Inside a drone's front wing the 0.5 mm plastic skins would buckle between the spars, so a web has to tie upper and lower skin together along a line at 56% of the chord. Measured from the aircraft's centre plane, the skins are 18.3 mm apart at 106 mm and 12.0 mm at 955 mm, tapering evenly; plywood ribs, 1.5 mm thick, cross at 201, 400, 600 and 800 mm and are slotted from above to half their height. They run straight fore and aft and stand square to the flat lower skin, while the web's line slants 5.8° forward on its way out. A servo in its frame fills the lower 12 mm out to about 175 mm, and a lamp with a 12 mm base sits on the same line at 975 mm. Air pulls at the skins with up to 0.3 kPa; 120 webs are needed a year.

At 0.3 kPa the air pulls with only some 8 N per metre on a web that backs 26 mm of skin. Stiffness against buckling matters, not strength, so the web is rigid foam, 2 mm thick. It adds about a gram and, outboard of the servo, bonds to both skins. Flat foam sheet is laser-cut, and the taper costs nothing.

Notches from below, 1.9 mm wide and half the height, drop into the ribs' slots. The web then sets the ribs' places while the glue dries. At its rear face, where the sloping upper skin is lower, it stands 0.1 mm lower than the room between the skins, for the bond. Its top is cut square, so at the front face glue has to fill 0.34 mm.

Near the root it must bridge the servo. Out to 186 mm the lower 12.6 mm is cut away, which leaves about 5 mm under the upper skin, with a 2 mm radius in the corner. The outer end stops just short of 955 mm, so the lamp and its lead have room.

CAD program (build123d, mm):

```python
"""Front stringer B."""

from collections import namedtuple
from build123d import *

GLUE = 0.1  # bond line between cut faces
BEAD = 0.15  # bond line on a printed face or inside a formed shell
Pair = namedtuple("Pair", "name station height lead_centre lead_tip root toe stub blend fin")
FRONT = Pair("Front", 284, 169, 218, 163, 73, 8, (46, 20, 36, 3, 26), 4, ((1.5, 5), (8, 17), (35, 30), (65, 35), (94, 36)))
REAR = Pair("Rear", 723, 26, 656, 804, 78, -3, (28, 24, 10, 9, 3), 2, ((1.5, 5), (13, 24), (36, 40), (62, 44), (86, 29)))
PAIRS = (FRONT, REAR)
TIP = 998
CHORD_CENTRE, CHORD_TIP = 213, 131
SKIN = 0.5
BACK = {aft: (aft, (100 - aft) / 4.5) for aft in (64, 81.8, 82, 82.6, 87, 100)}  # the flat rear of the upper surface, in per cent of the chord: aft, up
Skin = namedtuple("Skin", "corners radii lifts")  # a skin's inner face: corners in per cent of the chord, their radii, how far each flat stands out
UPPER = Skin([(8, 1.2), (-1, 2.1), (2.3, 5.4), (6.5, 7.6), (12.5, 9.2), (20, 10.25), (26, 10.5), (35, 10.5), (49, 9.8), BACK[64], BACK[81.8]],
             [1.4, 9, 28, 58, 90, 90, 240, 220, 200], [-SKIN - 0.05] + [0] * 9)
WEB = 1.5
RIBS = (201, 400, 600, 800)
STRINGERS = ((43, 995), (56, 955), (70, 995))  # foam webs that back both skins: per cent of the chord, outer end
STRINGER, STRINGER_FROM, HALVING = 2, 106, 0.2  # thickness, inner end, play where they cross the ribs
SERVO_BAY = (186, 12.6)  # the two forward ones bridge the servo: as far out, so high


def band(x0, x1, y0, y1, radius=0):
    """A rectangle by its limits."""
    with BuildSketch() as sketch:
        with Locations(((x0 + x1) / 2, (y0 + y1) / 2)):
            RectangleRounded(x1 - x0, y1 - y0, radius) if radius else Rectangle(x1 - x0, y1 - y0)
    return sketch.face()


def chord(y):
    return CHORD_CENTRE + (CHORD_TIP - CHORD_CENTRE) * y / TIP


def foil(pair, y, aft, up=0):
    """x and z of a point of the wing's section at y, given in per cent of the chord."""
    lead = pair.lead_centre + (pair.lead_tip - pair.lead_centre) * y / TIP
    return Vector(lead - pair.station + aft * chord(y) / 100, up * chord(y) / 100)


def wing_point(pair, y, aft, up=0):
    point = foil(pair, y, aft, up)
    return Vector(point.X, y, point.Y)


def spar_plane(pair, aft, thick):
    """A spar's axes: x outboard along the sole from the centre plane, y up."""
    start, end = wing_point(pair, 0, aft), wing_point(pair, TIP, aft)
    return Plane(start, end - start, (end - start).cross(Vector(0, 0, 1))).offset(-thick / 2)


def room_height(y, aft, back=0):
    """The height between the skins at y, so far behind a place on the chord where the upper one is flat."""
    aft += back * 100 / chord(y)
    (a, a_up), (b, b_up) = next((p, q) for p, q in zip(UPPER.corners[1:], UPPER.corners[2:]) if aft <= q[0])
    return (a_up + (b_up - a_up) * (aft - a) / (b - a)) * chord(y) / 100


def make_stringer(pair, aft, end):
    """Ties the two skins together between the spars; it is halved into the main ribs and sets their places."""
    along = lambda y: y / spar_plane(pair, aft, STRINGER).x_dir.Y
    ends = (STRINGER_FROM, end - 2 * BEAD)
    with BuildPart() as web:
        with BuildSketch():
            Polygon(*((along(y), GLUE / 2) for y in ends), *((along(y), room_height(y, aft, STRINGER / 2) - GLUE / 2) for y in ends[::-1]), align=None)
            for y in RIBS:
                add(band(along(y) - WEB / 2 - HALVING, along(y) + WEB / 2 + HALVING, -1, room_height(y, aft) / 2 + GLUE / 2), mode=Mode.SUBTRACT)
            if aft != STRINGERS[-1][0]:
                add(band(0, along(SERVO_BAY[0]), -5, SERVO_BAY[1], 2), mode=Mode.SUBTRACT)
        extrude(amount=STRINGER)
    return web.part


front_stringers, rear_stringers = ([make_stringer(pair, *stringer) for stringer in STRINGERS] for pair in PAIRS)

result = front_stringers[1]
```
